Each wheel of a field robot hangs from a bracket made of a horizontal deck and an upright flange, both 12.7 mm S355 and already fillet welded together in the corner. The wheel tries to fold that corner. Please design the gusset that stops it. Two go in each bracket, at y = ±95, and there are four brackets a robot: 320 a year.

Zero is the steering axis at the deck's top face, x pointing outward.
- The flange's face is at x = -127.6 and rises to z = 83.
- The deck runs out to x = 155.
- Flange screw heads reach y = ±84.
- Reamed 16 mm holes in the deck begin at y = ±105, near x = 26.
- A sheet cover lies at z = 89.

The pair carries 1.7 kN m, half on each.

A triangular plate on edge is stiff against that folding, and it needs only a laser cut. S355 matches the plates it is welded to.

I use 7.94 mm plate. Centred on y = 95 it runs from 91 to 99, which leaves 7 mm to the screw heads and 6 to the reamed holes. It rises 73 mm, clear of the cover by 16, and runs out to x = 85, past the bearing, so the load enters the deck gradually. The outer end is 12 mm high rather than a point, so the weld has something to hold.

The inner corner is cut off by 10 mm to clear the weld between deck and flange. That leaves 63 mm against the flange, the weakest section: 850 N m over 7.94 x 63.3² / 6 = 5,300 mm³ is 160 MPa, with no help counted from the deck. The outline is symmetrical through its thickness, so one part serves both sides.

CAD program (CadQuery, mm):

```python
"""Steering rib, drawn lying flat: x runs outward from the steering axis, y is the height above the ground, with the deck's top face at 718.7, and z is the thickness."""

import cadquery as cq

PLATE_8 = 7.94
PLATE_13 = 12.7
MOUNT_X = -140.3
MOUNT_TOP = 802
RIB_TOE = 85
DECK_LOW = 706
DECK_TOP, DECK_FROM = DECK_LOW + PLATE_13, MOUNT_X + PLATE_13

result = (
    cq.Workplane("XY")
    .polyline([
        (DECK_FROM + 10, DECK_TOP),
        (RIB_TOE, DECK_TOP),
        (RIB_TOE, DECK_TOP + 12),
        (DECK_FROM + 15, MOUNT_TOP - 10),
        (DECK_FROM, MOUNT_TOP - 10),
        (DECK_FROM, DECK_TOP + 10),
    ])
    .close()
    .extrude(PLATE_8)
)
```
